Chips and coolant drop through a rectangular inlet frame into a conveyor trough, and along each side a baffle must lead them inward, clear of the conveyor chain below. Measured from the trough's middle and its rim, the frame's inner side face stands at 400 mm and rises 17 mm above the rim, its two cross members leave 322 mm between them, the trough wall's top edge spans 385 to 390 mm at rim height, the chain reaches in to 340 mm, and a flat chain shield lies 33 mm below the rim with its inner edge at 345 mm. The falling chips are short, sharp iron and steel in a water-based emulsion, and 120 baffles are needed a year.

The baffle has to reach past the chain's inner edge at 340 without touching the wall or the shield. A flat strip 78 mm wide, set at 30 degrees from 11 mm above the rim, ends at 400 - 78 x cos 30° = 332 mm, 8 mm beyond the chain. At 45 degrees it would be 44 mm below the rim by the time it reached the shield's edge, and would run into the shield at 33.

Its length of 320 mm leaves 1 mm at each end between the cross members, and its whole upper edge can be stitch-welded to the frame. A strip of the full 322 mm would have no play, and a welded frame that comes out slightly short wouldn't let it in. I use 3 mm stainless 304, laser-cut and left bare, because sliding chips would soon scour paint off. No fold is needed: the slope comes from how the strip is welded in. The strip needs no screw, so it has no holes: a 7 mm hole 18 mm from the upper edge, at 400 - 18 x cos 30° = 384 mm, would let chips and coolant fall onto the wall's edge and the shield.

The part in CadQuery (millimetres):

```python
"""Frame baffle, drawn flat: y runs down the slope from the upper edge, and the chips slide on the face at z = 0.
Welded in, the underside's upper edge (y = 0, z = -3) lies 400 from the trough's middle and 11 above the rim."""

import cadquery as cq

FRAME_L = 362
FRAME_WEB = 20
FRAME_T = 3
BAFFLE_W = 78
BAFFLE_PLAY = 1  # at each end, to the frame's cross members


# A flat that starts at y = 0 and hangs under z = 0.
baffle = (
    cq.Workplane("XY")
    .box(FRAME_L - 2 * (FRAME_WEB + BAFFLE_PLAY), BAFFLE_W, FRAME_T, centered=(True, False, False))
    .translate((0, 0, -FRAME_T))
)

result = baffle
```
